A launch booster pushes a target drone through a rod between its head and a spigot, which stands in a socket under the aircraft's keel. Rod and spigot leave with the booster.
- The booster's head has a flat round seat, 60 mm across, with an M16 stud standing 24 mm out of it.
- The spigot's collar, 215 mm ahead of that seat, has a flat end 34 mm across with an M16 thread in it. A loose M16 stud, 50 mm long, joins it to the rod, with half its length in each.
- All are on one axis. The thrust is 30 kN for 2.5 s, in compression.
- On the launcher a 10 mm latch bolt comes down from the keel into an 11 mm blind hole in the spigot, so that hole must face up. The booster's head can't be turned to suit.
- It stands in the open on the launcher, in salt air.
- One goes with each of 40 aircraft a year.

Thrust must pass from face to face, and the studs should only hold things together. So the rod is a plain 30 mm bar of 304 stainless, faced square at both ends to a length of 215 mm. It fits inside both seats, of 60 and 34 mm.

Each end has an M16 thread 30 mm deep. The studs enter by 24 and 25 mm, so the faces always meet before a stud reaches the bottom. Round the thread 506 mm² remain, and 30 kN on that is 59 MPa, well under the yield of about 205. At this length buckling is far off: the load for a 30 mm bar is over 1,000 kN.

304 needs no paint that would crush between the faces. The outside stays as bought, so the lathe only faces, drills and taps.

The threads can't set the spigot's angle. With all faces tight, their starts would leave a latch hole drilled beforehand pointing anywhere, and the bolt allows only about 2° either way. Turning the spigot back to suit would open a gap of up to 2 mm, one pitch, and put the thrust on the threads. So the spigot's designer is asked to have it made without its 11 mm hole, which is drilled at fitting. The spigot is screwed up tight with its rod on its own booster, its top is marked, and a line is scribed across both joints. Then it is taken off, drilled to its own drawing away from the booster, and screwed back to the lines. The three stay together as a set.

CAD program (CadQuery, mm):

```python
"""Thrust rod. Screwed onto the stud of the booster's head, and by a second stud into the spigot.
The spigot's latch hole is marked with all three screwed up tight, and drilled afterwards, so they stay together as a set."""

import math
import cadquery as cq

ROD_D = 30
COLLAR = (-325, -215)
ROD_IN = 30
PITCH = {3: 0.5, 4: 0.7, 5: 0.8, 6: 1, 8: 1.25, 10: 1.5, 12: 1.75, 16: 2}


def tan(degrees):
    return math.tan(math.radians(degrees))


def turned(profile):
    """A round body from (radius, distance along the axis) pairs."""
    return cq.Workplane("XZ").polyline(profile).close().revolve(360, (0, 0, 0), (0, 1, 0))


def blind(d, depth, pilot=0):
    """The room of a blind hole below z = 0, with the drill's point; pilot: the tap drill, which goes three pitches further."""
    r, end = (pilot or d) / 2, depth + (3 * PITCH[d] if pilot else 0)
    step = [(d / 2, -depth)] + ([(r, -depth), (r, -end)] if pilot else [])
    return turned([(0, 1), (d / 2, 1), *step, (0, -end - r / tan(59))])


def tapped(d, depth):
    return blind(d, depth, round(d - PITCH[d] + 0.01, 1))


hole = tapped(16, ROD_IN)

rod = (
    cq.Workplane("XY")
    .circle(ROD_D / 2)
    .extrude(COLLAR[1])
    .cut(hole)
    .cut(hole.rotate((0, 0, 0), (1, 0, 0), 180).translate((0, 0, COLLAR[1])))
)

result = rod
```
